The fixed foot of a carton-stacking robot carries the whole turning arm on a hollow gearbox and lets its cables out behind; 300 a year are needed, for a dusty hall. Measured from the turning axis and from the floor of the deck's milled seat (420 mm wide, 440 long and 1 deep, its middle 10 mm behind the axis), it meets four M20 threads on a 330 mm square and two 12 mm pins, 220 mm apart and 185 mm in front; the gearbox's output at 150 mm height, 230 mm across with twelve M12 threads on a 190 mm circle, over a cable tube's 88 x 5 mm flange; a junction box on a face 220 mm behind, with four M8 screws 140 mm apart at heights 40 and 125; and a pressed-in steel bush, 56 mm across and 56 deep, 182 mm behind with its top at 148. Seen from the front, three more lie on the left: the gearbox's 8 mm grease passage, 72 mm from the axis, with a 12 x 2 mm O-ring round it; an M6 earth screw through the box, 46 mm from the middle at height 125; and the M8 set screw that locks the pin in the bush, at height 115, which needs a way for its key. On the right, a gauge for the arm's zero enters a 6 mm hole at height 143. The arm tips the base with 7500 N m, and in a crash pushes a pin in that bush with 81 kN, 42 mm above its top.

The crash at the bush picks the material. Its pressure at the mouth is 81 000 x (4 x 56 + 6 x 42) / (56 x 56²) = 220 MPa, too much for cast aluminium but not for ductile iron. Weight does no harm in a part that stands still.

At 300 a year a sand casting gives the hollow shape without a costly tool. A foot 410 mm square flares up into a round neck, whose wall is about 12 mm thick. Tipping over a side loads two bolts with 7500 / 0.33 / 2 = 11 kN each; over a corner, 0.47 m from bolt to bolt, one bolt bears up to 7500 / 0.47 = 16 kN. The bosses pass this into the foot.

The gearbox's threads face down, so its screws come from below through a 27 mm thick roof, and the core leaves the underside open for them. A block at the rear holds the bush and bridges the cable arch. The arch keeps a 22 mm sill, so that the box can seal all round it. Four M8 threads in the foot jack the base off its pins.

CAD program (build123d, mm):

```python
"""Base."""

import math
from functools import cache
from typing import NamedTuple
from build123d import *

DRILL_POINT = 140


class Holes(NamedTuple):
    """Like holes; each place lies at a mouth and looks out of it."""
    places: list
    d: float
    depth: float
    kind: str = "drill"  # drill, tap, ream, or spot for a flat bottom
    point: float = DRILL_POINT


class Seat(NamedTuple):
    """A machined bore with a flat floor; cored is the hole that is there before."""
    place: Location
    d: float
    depth: float
    cored: float = 0
    fit: bool = True  # H7
    lead: bool = True  # a fit's mouth is chamfered


class Spigot(NamedTuple):
    """A machined pilot that stands on a shoulder."""
    place: Location
    d: float
    high: float
    shoulder: float


class Flat(NamedTuple):
    """A faced pad: a ring of these two diameters, or a strip of this length and width."""
    place: Location
    size: float
    inner: float = 0
    width: float = 0


class Undercut(NamedTuple):
    """The back of a flange or floor, faced from its edge to the diameter d."""
    place: Location
    d: float
    edge: float
    wide: float


class RingGroove(NamedTuple):
    """A groove in a flange face for an O-ring."""
    place: Location
    d: float
    wide: float
    depth: float


class Pocket(NamedTuple):
    """A shallow seat that a face mill sinks into a plate."""
    place: Location
    length: float
    width: float
    corner: float
    depth: float


class Keyseat(NamedTuple):
    """A closed keyseat on the +x side of a shaft along z (DIN 6885)."""
    shaft: float
    z: float
    length: float


class Pin(NamedTuple):
    """A locating pin: so much of it is pressed in, and so much stands out."""
    d: float
    shank: float
    head: float


class Cycloidal(NamedTuple):
    od: float
    flange: float
    pilot: float
    depth: float
    pcd: float
    screw: int
    carrier: float
    out: float
    out_pcd: float
    out_screw: int
    bore: float


UP, DOWN, LEFT, RIGHT, FRONT, BACK = Rot(0, 0, 0), Rot(180, 0, 0), Rot(-90, 0, 0), Rot(90, 0, 0), Rot(0, 90, 0), Rot(0, -90, 0)


def at(x, y, z, looking=UP):
    return Pos(x, y, z) * looking


def polar(r, degrees):
    return r * math.cos(math.radians(degrees)), r * math.sin(math.radians(degrees))


def ring(place, pcd, count, start=None):
    """Places on a bolt circle; they straddle the x axis unless a start angle is given."""
    return [place * Pos(*polar(pcd / 2, (180 / count if start is None else start) + 360 * k / count)) for k in range(count)]


def raised(places, by):
    return [place * Pos(0, 0, by) for place in places]


def sunk(place, by):
    return place * Pos(0, 0, -by)


G18, G14 = 9.728, 13.157  # pipe threads G1/8 and G1/4, ISO 228
PITCH = {3: 0.5, 4: 0.7, 5: 0.8, 6: 1, 8: 1.25, 10: 1.5, 12: 1.75, 16: 2, 20: 2.5, G18: 0.907, G14: 1.337}
TAP_DRILL = {3: 2.5, 4: 3.3, 5: 4.2, 6: 5, 8: 6.8, 10: 8.5, 12: 10.2, 16: 14, 20: 17.5, G18: 8.8, G14: 11.8}
CLEAR = {3: 3.4, 4: 4.5, 5: 5.5, 6: 6.6, 8: 9, 10: 11, 12: 13.5, 16: 17.5, 20: 22}  # ISO 273
KEY = {10: (3, 1.8, 1.2), 14: (5, 3, 2), 19: (6, 3.5, 2.5), 24: (8, 4, 3), 35: (10, 5, 3)}  # DIN 6885: width, depth in the shaft, height over it
LEAD_IN = 0.6
PILOT_RING = (110, 2)
DRAIN_RING = (12, 2)
SQUEEZE = 0.2
DRAFT = 2
STOCK = 3  # on cast faces that are machined
STOCK_MOST = 10


def ring_recess(place, o_ring, cored=0):
    """A counterbore in a flange face that squeezes an O-ring; one round a pilot leaves it room to spread."""
    bore, cord = o_ring
    return Seat(place, bore + (2.7 if o_ring is PILOT_RING else 2) * cord, (1 - SQUEEZE) * cord, cored, False)


def set_screw_hole(outside, bore, z, d):
    """Through the wall of a hub or bush along z, from its -y side."""
    return Holes([at(0, -outside / 2, z, RIGHT)], d, (outside - bore) / 2 + 1, "tap")


def gauge_holes(*places):
    """Mastering: each axis has a reamed hole on either side of its joint, and a two-pin gauge enters both at the reference angle."""
    return Holes(list(places), 6, 8, "ream", 118)


def ports(places, depth):
    """Passages for lubricant, tapped Rp1/8 for a taper plug."""
    return [Holes(places, TAP_DRILL[G18], depth), Holes(places, G18, 11, "tap")]


RV1 = Cycloidal(320, 47, 268, 28, 296, 10, 230, 62, 190, 12, 76)
CARRIER_BOLTS = 12
RV1_DRAIN_R = 72  # grease passage through its carrier
FOOT_SIDE, FOOT_CORNER, FOOT_HIGH, BASE_BOLT_SQUARE, BOLT_BOSS_HIGH = 410, 50, 24, 330, 34
BASE_TOP, CARRIER_SINK = 155, 5
BASE_FLARE = [(200, 10), (199, FOOT_HIGH + 3), (176, 48), (158, 78), (150, 115), (148, BASE_TOP + STOCK)]
BASE_ROOM = [(178, -40), (182, -STOCK), (181, 22), (164, 42), (146, 75), (138, 110), (126, 121), (36, 121), (32, BASE_TOP + 40)]
BASE_SCREW_FLOOR = 123
DUCT_WIDE, DUCT_HIGH, DUCT_FACE = 180, 150, 220
ARCH_WIDE, ARCH_SILL, ARCH_ROOF = 112, 22, 84  # the cables' way; the junction box covers it all round
A1_STOP_R = 182
A1_STOP_Z = DUCT_HIGH - 2
STOP_PIN_D = 30
STOP_SOCKET = 56
STOP_BUSH_D = 56
STOP_SET_SCREW = set_screw_hole(STOP_BUSH_D, STOP_PIN_D, -33, 8)
BASE_BOLTS = [at(x * BASE_BOLT_SQUARE / 2, y * BASE_BOLT_SQUARE / 2, BOLT_BOSS_HIGH) for x in (-1, 1) for y in (-1, 1)]
BASE_DOWELS = [at(x * 110, -185, 0, DOWN) for x in (-1, 1)]
BASE_PIN = Pin(12, 28, 12)  # one is round, the other a diamond pin
JACK_THREADS = Holes([at(x * 185, y * 110, FOOT_HIGH) for x in (-1, 1) for y in (-1, 1)], 8, FOOT_HIGH + 6, "tap")  # lift the base off its dowels
A1_CARRIER_SCREWS = ring(at(0, 0, BASE_SCREW_FLOOR, DOWN), RV1.out_pcd, CARRIER_BOLTS)
BASE_STOP = at(0, A1_STOP_R, A1_STOP_Z) * Rot(0, 0, -90)
STOP_KEY_WAY = Holes([sunk(BASE_STOP * STOP_SET_SCREW.places[0], -60)], 12, 63)  # for the key of the pin's set screw
BASE_DRAIN, BASE_DRAIN_RING = at(-149, 0, 136, BACK), ring_recess(at(-RV1_DRAIN_R, 0, BASE_TOP - CARRIER_SINK), DRAIN_RING)  # under the waist reducer
BASE_RADIAL = [*ports([BASE_DRAIN], 80), gauge_holes(at(149, 0, 143, FRONT)), STOP_KEY_WAY]
BASE_EARTH = at(-46, DUCT_FACE, 125, LEFT)
BOX_SCREWS = [at(x, DUCT_FACE, z, LEFT) for x in (-70, 70) for z in (40, 125)]
BASE_CUTS = [
    Flat(at(0, 0, 0, DOWN) * Rot(0, 0, 90), 2 * DUCT_FACE + 20, width=FOOT_SIDE + 10),
    Holes(raised(A1_CARRIER_SCREWS, 3), 22, 3, "spot"),
    Holes(BASE_DOWELS, BASE_PIN.d, BASE_PIN.head + 2, "ream"),
    Flat(at(0, DUCT_FACE - 28, A1_STOP_Z), DUCT_WIDE, width=80),
    Seat(BASE_STOP, STOP_BUSH_D, STOP_SOCKET),
    Flat(at(0, 0, BASE_TOP), 302, width=302),
    Seat(at(0, 0, BASE_TOP), RV1.carrier, CARRIER_SINK, 66),
    Seat(at(0, 0, BASE_TOP - CARRIER_SINK), 88, 5, 66),
    BASE_DRAIN_RING,
    Holes([BASE_DRAIN_RING.place], 8, 14),
    Holes(ring(at(0, 0, BASE_TOP - CARRIER_SINK), RV1.out_pcd, CARRIER_BOLTS), CLEAR[12], 30),
    Holes(raised(BASE_BOLTS, STOCK), 40, STOCK, "spot"),
    Holes(BASE_BOLTS, CLEAR[20], BOLT_BOSS_HIGH + 0.5, "spot"),
    Flat(at(0, DUCT_FACE, DUCT_HIGH / 2, LEFT), DUCT_WIDE + 10, width=DUCT_HIGH + 10),
    Holes(BOX_SCREWS, 8, 16, "tap"),
    Holes([BASE_EARTH], 6, 15, "tap"),
]


def spun(points, place=UP, mode=Mode.ADD, smooth=()):
    """Revolves the outline (radius, height) about the z of place; smooth is a run of its points that one curve joins."""
    with BuildSketch(Plane(place * Plane.XZ.location)) as outline:
        with BuildLine():
            if smooth:
                Spline(*smooth)
                Polyline(*points[points.index(smooth[-1]):], *points[:points.index(smooth[0]) + 1])
            else:
                Polyline(*points, close=True)
        make_face()
    revolve(outline.sketch.faces(), Axis(place.position, place.z_axis.direction), mode=mode)


def closed(points):
    """An outline (radius, height) taken to the axis at both ends."""
    return [(0, points[0][1])] * bool(points[0][0]) + list(points) + [(0, points[-1][1])] * bool(points[-1][0])


def rod(d, z0, z1, place=UP, mode=Mode.ADD, draft=0):
    """A cylinder along the z of place; with draft it narrows from z0 to z1."""
    spun(closed([(d / 2, z0), (d / 2 - abs(z1 - z0) * math.tan(math.radians(draft)), z1)]), place, mode)


def block(x, y, z, place=UP, mode=Mode.ADD):
    """A box between three pairs of coordinates."""
    with Locations(place * Pos(sum(x) / 2, sum(y) / 2, sum(z) / 2)):
        Box(*(abs(b - a) for a, b in (x, y, z)), mode=mode)


def prism(outline, place, high, draft=0, mode=Mode.ADD):
    extrude((place * outline).faces(), high, dir=place.z_axis.direction, taper=draft, mode=mode)


def oblong(length, width, radius):
    with BuildSketch() as outline:
        RectangleRounded(length, width, radius) if 2 * radius < width else SlotOverall(length, width)
    return outline.sketch.face()


def point_of(d, angle=DRILL_POINT):
    return d / 2 / math.tan(math.radians(angle / 2))


def pilot_of(holes):
    """Diameter and full depth of the drill that makes or starts these holes."""
    if holes.kind == "tap":
        return TAP_DRILL[holes.d], holes.depth + 2 * PITCH[holes.d]
    return (holes.d - 0.2, holes.depth + 0.5) if holes.kind == "ream" else (holes.d, holes.depth)


def cutters(cut):
    """What a flat, seat, spigot, undercut, groove, pocket, keyseat or set of holes takes away."""
    with BuildPart() as cutter:
        if isinstance(cut, Holes):
            d, depth = pilot_of(cut)
            pilot = [(d / 2, -cut.depth), (d / 2, -depth)] * (d != cut.d)
            spun(closed([(cut.d / 2, 0.5), (cut.d / 2, -cut.depth)] + pilot + [(0, -depth - point_of(d, cut.point))] * (cut.kind != "spot")))
        elif isinstance(cut, Seat):
            r = cut.d / 2
            spun(closed([(r, -cut.depth)] + ([(r, -LEAD_IN), (r + LEAD_IN, 0)] if cut.fit and cut.lead else [(r, 0)])), cut.place)
        elif isinstance(cut, Spigot):
            r = cut.d / 2
            spun([(r, 0), (cut.shoulder / 2, 0), (cut.shoulder / 2, cut.high + 1), (r - LEAD_IN - 1, cut.high + 1), (r, cut.high - LEAD_IN)], cut.place)
        elif isinstance(cut, Undercut):
            spun([(cut.d / 2, 0), (cut.edge / 2, 0), (cut.edge / 2, -cut.wide), (cut.d / 2, -cut.wide)], cut.place)
        elif isinstance(cut, RingGroove):
            spun([(cut.d / 2, 0), (cut.d / 2 + cut.wide, 0), (cut.d / 2 + cut.wide, -cut.depth), (cut.d / 2, -cut.depth)], cut.place)
        elif isinstance(cut, Pocket):
            prism(oblong(cut.length, cut.width, cut.corner), cut.place * DOWN, cut.depth)
        elif isinstance(cut, Keyseat):
            width, depth, _ = KEY[cut.shaft]
            prism(oblong(cut.length, width, width), at(cut.shaft / 2 - depth, 0, cut.z, FRONT), depth + 1)
        elif cut.width:
            block((-cut.size / 2, cut.size / 2), (-cut.width / 2, cut.width / 2), (0, STOCK_MOST), cut.place)
        else:
            rod(cut.size, 0, STOCK_MOST, cut.place)
    return [place * cutter.part for place in cut.places] if isinstance(cut, Holes) else [cutter.part]


def machined(*features):
    for cut in sorted(features, key=lambda cut: isinstance(cut, Holes)):
        add(cutters(cut), mode=Mode.SUBTRACT, clean=False)


@cache
def base_pattern():
    with BuildPart() as base:
        prism(oblong(FOOT_SIDE, FOOT_SIDE, FOOT_CORNER), at(0, 0, -STOCK), FOOT_HIGH + STOCK, 3)
        fillet(base.faces().sort_by(Axis.Z)[-1].edges(), 7)
        spun(closed(BASE_FLARE), smooth=BASE_FLARE[1:-1])
        prism(oblong(DUCT_WIDE, 130, 12), at(0, DUCT_FACE + 5 - 65, -STOCK), DUCT_HIGH + STOCK, 1.2)
        for bolt in BASE_BOLTS:
            rod(62, -20, STOCK, bolt, draft=15)
    return base.part


@cache
def base_core():
    with BuildPart() as core:
        spun(closed(BASE_ROOM))
        prism(oblong(ARCH_WIDE, 160, 12), at(0, DUCT_FACE - 45, -STOCK), ARCH_ROOF + STOCK, DRAFT)
        prism(oblong(DUCT_WIDE, 28, 3), at(0, DUCT_FACE - 10, -STOCK), ARCH_SILL + STOCK, DRAFT, Mode.SUBTRACT)
    return core.part


pattern = base_pattern()
cores = [base_core()]
cuts = [*BASE_CUTS, JACK_THREADS, *BASE_RADIAL]

with BuildPart() as casting:
    add(pattern)
    for core in cores:
        add(core, mode=Mode.SUBTRACT)
    machined(*cuts)

result = casting.part
```
